- Holds the dirt in a pool robot. Water enters through its floor and leaves through cloth in its two long walls.
- Datum: middle of the basket's floor; x along it, y across with inboard positive, z up.
- Seat: a collar of 177 x 27 mm inside, below the floor.
- Above: an arched window, 218 mm up at the middle and about 200 mm at x ±138, with a 6 mm foam seal to be pressed to about 4.3 mm.
- Room: inboard 33 mm up to z 15, 43 mm above. Outboard 20 mm at the floor and 24 mm at z 75, to the tub's solid wall, on which the basket may lean; 40 mm above z 82.
- Rubber inlet flap, 1 mm, with holes at x ±25 and ±70, y 8.7.
- Lifting bail: four 2.9 mm screws at x ±52, z 185.
- Needs 380 cm² of open wall for polypropylene cloth, and must drain when lifted.
- Load: 8 kPa outward when clogged.
- Pool water; 40,000 a year.

The cloth is polypropylene, so the basket is too, and the two can be welded. It is moulded with 2 mm walls; slides form the windows in each wall.

Five columns of windows, 46 mm wide, give about 430 cm² over both walls. The lowest row starts at z 6 and drains the basket. Two small holes under the rim let air out.

A clogged cloth pushes the walls apart. Each inboard rib takes a 52 mm strip: 0.008 x 52 = 0.42 N/mm over 185 mm between floor and bail, or 1,800 N mm. Ribs 15 to 18 mm deep there keep this to about 15 MPa. Outboard ribs must start at 2 mm and deepen to 7 mm only where the room opens. Standing free, they would see over 50 MPa, more than polypropylene bears. But the wall bulges by some 1.5 mm and then leans on the tub near z 75, which leaves 110 mm up to the bail: 0.42 x 110² / 8 = 640 N mm, or about 20 MPa in the 7 mm ribs.

The walls spread 2.2° upward, so dirt falls out and the core releases. A 3 mm foot enters the collar. Four 3 mm studs pass through the flap, and their heads are staked over it. They are drawn as staked; the mould makes them plain, up to z 7.5.

The part in build123d (millimetres):

```python
"""Filter basket."""

import math
from functools import cache
from build123d import *

CLEAR = {2.9: 3.2, 3: 3.4, 3.5: 3.9, 4: 4.5, 4.2: 4.6}
INTAKE_Y, INTAKE_X, INTAKE_W, COLLAR_GAP = 84.5, 85, 10, 3.5  # the inlet's distance from the robot's middle, its half length and half width, and the collar's gap round it
CROWN_Z, DOME_RX, DOME_RY = 291, 520, 235
WINDOW_T = 2
FILTER_Z, FILTER_TILT, FILTER_X, FILTER_Y, FILTER_WALL, FILTER_OPEN = 44, 7, 135, 17.5, 2, 2.2
RIM_GAP = 4.3
PANES, PANE_W, PANE_BAR, PANE_TOP, PANE_ARC = 5, 46, 6, 180, 440
PANE_ROWS = [(6, 22), (90, 128), (134, PANE_TOP + 2)]  # in both walls: 430 cm2 of cloth a filter; the lowest row drains it
RIB_IN, RIB_OUT, RIB_STEP, ARCH_RIB_Z, ARCH_RIB_H = 29, (2, 7), 82, 193, 4  # with the bail's ties they hold the walls against the suction
RIB_BELLY = [(38, 60), (38, 150)]  # the inboard ribs are deepest between floor and ties, for a clogged cloth
TIE_X = 52
TIE_Z = 185
TIE_SEAT = 25.2
VENT_AT = (8, 213.5)
FLAP_PEGS, FLAP_PEG_Y, FLAP_PEG_D, FLAP_HEAD, FLAP_T = (-70, -25, 25, 70), 8.7, 3, (5, 1.6), 1


def tan(degrees):
    return math.tan(math.radians(degrees))


def polar(r, degrees):
    return r * math.cos(math.radians(degrees)), r * math.sin(math.radians(degrees))


def both(half):
    """A half outline and its mirror image."""
    return [*half, *[(-p[0], *p[1:]) for p in reversed(half)]]


def oblong(u, v, radius=0, at=(0, 0)):
    """The corners of a rectangle, from its half sizes."""
    return [(at[0] + a * u, at[1] + b * v, radius) for a, b in ((1, -1), (1, 1), (-1, 1), (-1, -1))]


def outline(corners, plane=Plane.XY, inset=0.0):
    """The closed wire through corners (u, v) or (u, v, radius), moved in by inset."""
    points = [Vector(*c[:2]) for c in corners]
    hand = math.copysign(1, sum(a.cross(b).Z for a, b in zip(points, points[1:] + points[:1])))
    turns = []
    for k, corner in enumerate(corners):
        come, go = (points[k] - points[k - 1]).normalized(), (points[(k + 1) % len(points)] - points[k]).normalized()
        bend = math.atan2(come.cross(go).Z, come.dot(go))
        inward = Vector(0, 0, hand).cross(come + go).normalized()
        at = points[k] + inward * (inset / math.cos(bend / 2))
        radius = max(corner[2] - inset * hand * math.copysign(1, bend), 0.3) if len(corner) > 2 and corner[2] else 0
        leg = radius * math.tan(abs(bend) / 2)
        turns.append((at - come * leg, at + (go - come).normalized() * radius * (1 / math.cos(bend / 2) - 1), at + go * leg, radius))
    edges = []
    for (start, middle, end, radius), following in zip(turns, turns[1:] + turns[:1]):
        assert (following[0] - end).dot(following[2] - end) >= 0, (corners, end)
        if radius:
            edges.append(Edge.make_three_point_arc(*map(plane.from_local_coords, (start, middle, end))))
        edges.append(Edge.make_line(*map(plane.from_local_coords, (end, following[0]))))
    return Wire(edges)


def prism(corners, plane, start, end, inset=0.0, draft=0.0):
    """An outline extruded from start to end along the plane's normal; it narrows by the draft on its way."""
    first = outline(corners, plane.offset(start), inset)
    if not draft:
        return Solid.extrude(Face(first), plane.z_dir * (end - start))
    return Solid.make_loft([first, outline(corners, plane.offset(end), inset + abs(end - start) * tan(draft))], ruled=True)


def pin(d, start, end, draft=0.0):
    """A round pin, boss or bore of diameter d at start; it narrows by the draft on its way."""
    way = Vector(end) - Vector(start)
    plane = Plane(origin=start, z_dir=way)
    return Solid.make_cone(d / 2, d / 2 - way.length * tan(draft), way.length, plane) if draft else Solid.make_cylinder(d / 2, way.length, plane)


def upright(d, at, start, end, draft=0.0):
    return pin(d, (*at, start), (*at, end), draft)


@cache
def dome(inset=0.0):
    axis = Axis((0, 0, CROWN_Z - DOME_RX), (0, 1, 0))
    r, z, reach = DOME_RY - inset, CROWN_Z - DOME_RY, 68
    rise, y = polar(r, reach)
    crown = Edge.make_bezier((0, -y, z + rise), (0, 0, z + r * r / rise), (0, y, z + rise), weights=[1, rise / r, 1])  # a true arc
    section = Wire([crown, *Wire.make_polygon([(0, y, z + rise), (0, y, -inset), (0, -y, -inset), (0, -y, z + rise)], close=False).edges()])
    return Solid.revolve(Face(section).rotate(axis, -45 - inset), 90 + 2 * inset, axis)


ENDS = [Rot(0, 0, 0), Rot(0, 0, 180)]  # as drawn, and turned half round: for the inboard and the outboard wall
FILTER_PLACE = Location((0, -INTAKE_Y, FILTER_Z), (FILTER_TILT, 0, 0))


def basket(inset=0.0):
    wedge = lambda half, angle, plane: prism(both([(half, 0), (half + (250 + 2 * inset) * tan(angle), 250 + 2 * inset)]), plane, -200, 200, inset)
    with BuildPart() as body:
        add(wedge(FILTER_X, 1, Plane.XZ) & wedge(FILTER_Y, FILTER_OPEN, Plane.YZ))
        fillet(body.edges().filter_by(lambda edge: abs(edge.tangent_at().Z) > 0.9), max(5 - inset, 1))
    return body.part.solid()


def basket_room(gap=0.0):
    """Its rim lies close under the window."""
    return FILTER_PLACE.inverse() * dome(WINDOW_T + RIM_GAP + gap)


CLOTH_PLANES = [Plane(origin=(0, s * FILTER_Y, 0), x_dir=(-s, 0, 0), z_dir=(0, s, -tan(FILTER_OPEN))) for s in (1, -1)]
PANE_HALF = (PANES * (PANE_W + PANE_BAR) - PANE_BAR) / 2


def pane_arch(margin=0.0, draft=0.0, start=-FILTER_WALL - 1.5, end=2):
    """The top of the panes follows the rim."""
    return upright(2 * (PANE_ARC + margin), (0, PANE_TOP - PANE_ARC), start, end, draft)


def filter_ribs():
    """Upright ones on the bars, and an arch under the rim, on the outside of both walls."""
    wall = lambda z: FILTER_Y + z * tan(FILTER_OPEN)
    (low, high), top, lift = RIB_OUT, ARCH_RIB_Z + 2, ARCH_RIB_Z - PANE_TOP
    inboard = [(wall(3) - 1, 3), (RIB_IN, 3.3), *RIB_BELLY, (RIB_IN, top), (wall(top) - 1, top)]
    outboard = [(wall(3) - 1, 3), (wall(3) + low, 3.1), (wall(RIB_STEP) + low, RIB_STEP), (wall(RIB_STEP) + high, RIB_STEP + 10), (wall(150) + high, 150), (wall(180) + ARCH_RIB_H - 0.5, 180), (wall(top) + ARCH_RIB_H - 0.5, top), (wall(top) - 1, top)]
    ribs = []
    for end, plane, side in zip(ENDS, CLOTH_PLANES, (inboard, outboard)):
        under = Location(plane) * pane_arch(lift, 2, -2, 16)
        for place in GridLocations(PANE_W + PANE_BAR, 0, PANES - 1, 1).local_locations:
            ribs.append((end * place * (prism(side, Plane.YZ, -2, 2) & prism(oblong(1.1, 300), Plane.XZ, -FILTER_Y + 1, -40, draft=1))) & under)
        arch = pane_arch(lift + 1, 2, -1, ARCH_RIB_H) - pane_arch(lift - 1, -2, -1, ARCH_RIB_H)
        ribs.append(Location(plane) * (arch & prism(oblong(PANE_HALF + 1, 50, at=(0, PANE_TOP)), Plane.XY, -1, 9, draft=2)))
    return ribs


def through_walls(d, x, z, start, end, draft=0.0):
    """Four alike: to each side of the middle, in each wall."""
    return [pin(d, (sx * x, sy * start, z), (sx * x, sy * end, z), draft) for sx in (1, -1) for sy in (1, -1)]


FILTER_SLOT = oblong(INTAKE_X - 3, 7.5, 3, (0, -2.5))


def filter_basket(head_d, head_h):
    column = [prism(oblong(PANE_W / 2, (high - low) / 2, 2, (0, (low + high) / 2)), Plane.XY, -FILTER_WALL - 1, 1, draft=-FILTER_OPEN - 1) for low, high in PANE_ROWS]
    panes = [(place * pane) & pane_arch(draft=-FILTER_OPEN - 1) for place in GridLocations(PANE_W + PANE_BAR, 0, PANES, 1).local_locations for pane in column]
    with BuildPart() as body:
        add(basket() & basket_room())
        add(prism(oblong(INTAKE_X + COLLAR_GAP - 0.6, INTAKE_W + COLLAR_GAP - 0.7, 5), Plane.XY, 0, -3) - prism(oblong(INTAKE_X + 0.9, INTAKE_W + 0.8, 3), Plane.XY, 0, -3))  # enters the tub's collar
        add(filter_ribs() + through_walls(8.4, TIE_X, TIE_Z, FILTER_Y, TIE_SEAT, 1))
        add(through_walls(CLEAR[2.9], TIE_X, TIE_Z, FILTER_Y, RIB_IN), mode=Mode.SUBTRACT)
        add(through_walls(2.5, *VENT_AT, FILTER_Y, RIB_IN)[::2], mode=Mode.SUBTRACT)  # the air under the window leaves here
        add([basket(FILTER_WALL), prism(FILTER_SLOT, Plane.XY, 0, 3)], mode=Mode.SUBTRACT)
        add([Location(plane) * pane for plane in CLOTH_PLANES for pane in panes], mode=Mode.SUBTRACT)
        top = FILTER_WALL + FLAP_T
        add([upright(d, (x, FLAP_PEG_Y), z0, z1) for x in FLAP_PEGS for d, z0, z1 in ((FLAP_PEG_D, 1, top), (head_d, top, top + head_h))])  # studs, staked over the flap
    return body.part


result = filter_basket(*FLAP_HEAD)
```
